Once a round, a conveyor's control must see one particular carriage. A fixed inductive switch does this, and needs a target on the carriage.

- Datum: midway between two M4 threads, 20 mm apart, in the carriage's upright outer edge.
- The edge reaches 7 mm above and 7 mm below the datum. Nothing may stand above it.
- The switch is 8 mm in diameter and looks up. Its face is 18 mm below the datum, and its axis 12 mm out from the edge. It senses steel up to 4 mm away.
- The carriage passes along its edge, at up to 0.25 m/s.
- Up to 25 mm of room outward from the edge.
- A hand may push down on it with 200 N; it must not stay bent.
- 60 a year.

The switch senses steel at its full range and aluminium at much less, so the flag is S235. One bend makes it: a leg on the carriage's edge, and a tab that reaches out over the switch. It is laser cut, bent and zinc plated.

The leg goes down 16 mm from the screws, which puts the tab's underside 2 mm above the switch, half its range. The tab reaches 18 mm out. The switch's face lies between 8 and 16 mm, so the tab covers it with 2 mm to spare. Upward the leg ends 6 mm above the screws, below the carriage's top.

A push of 200 N at the tab's tip bends the leg with 200 x 16.5 = 3,300 N mm. At 32 x 3 mm that is 69 MPa, far below the 235 MPa yield. The free corners are rounded by 4 mm.

The model, in CadQuery:

```python
"""Origin flag. Its origin lies between its two screws, on the carriage's outer edge; +Y is up, and +Z points outward from the edge"""

import cadquery as cq

CLEARANCE = {4: 4.5, 5: 5.5, 6: 6.6, 8: 9}
EDGE_M4_PITCH = 10
SHEET_CORNER_R = 4
FLAG_W, FLAG_T, FLAG_UP, FLAG_DOWN, FLAG_OUT = 32, 3, 6, 16, 18
BOTH = (-1, 1)
FLAG_HOLES = [(s * EDGE_M4_PITCH, 0) for s in BOTH]


def bent_strip(width, t, nose, length, tab):
    """A strip on z = 0, from y = nose to y = -length, where a tab is bent outward, toward +Z."""
    return (
        cq.Workplane("YZ")
        .moveTo(nose, 0)
        .lineTo(nose, t)
        .lineTo(2 * t - length, t)
        .tangentArcPoint((t - length, 2 * t), relative=False)
        .lineTo(t - length, tab)
        .lineTo(-length, tab)
        .lineTo(-length, 2 * t)
        .tangentArcPoint((2 * t - length, 0), relative=False)
        .close()
        .extrude(width / 2, both=True)
        .edges("(|Z and >Y) or (|Y and >Z)")
        .fillet(SHEET_CORNER_R)
    )


strip = bent_strip(FLAG_W, FLAG_T, FLAG_UP, FLAG_DOWN, FLAG_OUT)
holes = cq.Workplane("XY").pushPoints(FLAG_HOLES).circle(CLEARANCE[4] / 2).extrude(FLAG_T)

result = strip.cut(holes)
```
